A servo motor's rear cap covers its encoder. This part seals the joint between the cap and the aluminium bracket it is screwed to.

Datum: motor axis and the bracket's flat rear face.

- A round boss, 148 mm in diameter and 2.5 mm high, stands on the bracket inside the joint.
- The cap's plastic rim is an octagon, 169 mm across flats outside and 158 inside. At the corners its inner edge comes in to 74.6 mm from the axis.
- The corners lie 22.5° from the middles of the flats. Four alternate ones have M5 cap screws on an 84 mm radius, with 9 mm stop pads round them. The other four have open 14 mm counterbores on an 86 mm radius.
- The stop pads hold the faces 1.3 mm apart.
- Hose water, coolant and oil mist outside; about 95 °C.
- The cap is taken off for service.
- 3,000 a year.

The joint closes to a fixed 1.3 mm, so the seal must be soft enough for light screws and a thin plastic rim. I use closed-cell nitrile foam, which resists oil, 2 mm thick. The stops then squeeze it by 35 %.

Water must not reach the inside through the screw holes or the open counterbores, so the sealing line runs inside all eight corners. Each corner is cut away with a 14 mm arc on the 86 mm radius. That matches the counterbores and clears the stop pads by 0.5 mm. The bore is 149 mm, so the gasket drops over the 148 boss and is centred by it. Between bore and arc the narrowest foam is 4.5 mm, nearly all of it under the rim.

The outside is an octagon 168 mm across flats, 0.5 mm inside the rim on each side, so no edge shows. A flat outline of one thickness suits a steel-rule die and sheet foam.

CAD program (build123d, mm):

```python
"""Cap gasket."""

from build123d import *

BODY_R = 8
BAR_R = 86  # centres of the eight corner arcs, from the axis
REAR_BOLT_AT = 22.5
NOTCH_D = 14
REGISTER_D = 148
GASKET_T = 2
GASKET_FLAT = 84


def station(z):
    """The plane across the shaft at z."""
    return Plane.XY.offset(z)


def octagon(flat, z=0, radius=BODY_R):
    with BuildSketch(station(z)) as outline:
        RegularPolygon(flat, 8, major_radius=False, rotation=22.5)
        fillet(outline.vertices(), radius)
    return outline.sketch


with BuildPart() as gasket:
    with BuildSketch():
        add(octagon(GASKET_FLAT, 0, 6))
        Circle(REGISTER_D / 2 + 0.5, mode=Mode.SUBTRACT)
        with PolarLocations(BAR_R, 8, REAR_BOLT_AT):  # it runs inside the screws and bolts
            Circle(NOTCH_D / 2, mode=Mode.SUBTRACT)
    extrude(amount=GASKET_T)

result = gasket.part
```
